Two round push keys on top of a household floor robot need a surround that frames them and stops them lifting out; it fills a round-ended opening, 49.2 by 19.2 mm, in a 2.5 mm thick lid and ends flush with the lid's top. Measured from the opening's centre, the keys stand 15 mm forward and 15 mm back, each 15.8 mm across with a 17.8 mm flange that stops 0.3 mm below the surround's seat, and each moves 0.3 mm against 2.5 N. The seat is a flat deck with an 18.6 mm hole under each key and, at the centre, a dimple 4 mm across and 0.7 mm deep; fingers and dust are the only wear, and 100,000 are needed a year.

The surround is a visible plate with two accurate holes, so I mould it in ABS. At 49 x 19 x 2.5 mm it sits flush in the lid with 0.1 mm all round.

The holes are 16.2 mm, which leaves 0.2 mm beside each key and a 0.8 mm ledge over its flange, so the keys are captive without clips. The rounded ends are concentric with the keys and keep an even 1.4 mm rim. A 0.2 mm chamfer eases each hole's upper edge.

The deck's holes come within 0.2 mm of the rim's outer edge, so glue can hold only on the 11.4 mm land between them. The sprue also goes there, on the underside, where the dimple clears its stub and the top stays clean. A groove 11 mm long, 0.7 wide and 0.3 deep crosses the middle of the top.

CAD program (OpenSCAD, mm):

```openscad
// Key panel.

$fn = 96;

PLAY = 0.2;  // running clearance of mouldings
LID_Z = 73.5;
TOP_Z = 76;
PANEL_L = 49;
PANEL_W = 19;
KEY_D = 16;
KEY_PITCH = 30;

KEYS = [for (k = [-1, 1]) [0, k * KEY_PITCH / 2]];

eps = 0.01;

module stadium(length, width) {
    hull()
        for (s = [-1, 1])
            translate([0, s * (length - width) / 2])
                circle(d = width);
}

// Straight hole through the thickness t with a lead-in at the top.
module bore(d, t, lead) {
    rotate_extrude()
        polygon([
            [0, -eps],
            [d / 2, -eps],
            [d / 2, t - lead],
            [d / 2 + lead + eps, t + eps],
            [0, t + eps]
        ]);
}

module key_panel() {
    t = TOP_Z - LID_Z;
    difference() {
        linear_extrude(t)
            rotate(90)
                rotate(-90)
                    stadium(PANEL_L, PANEL_W);
        for (key = KEYS)
            translate(key)
                bore(KEY_D + PLAY, t, 0.2);
        translate([-11 / 2, -0.7 / 2, t - 0.3])
            cube([11, 0.7, 0.3 + eps]);
    }
}

key_panel();
```
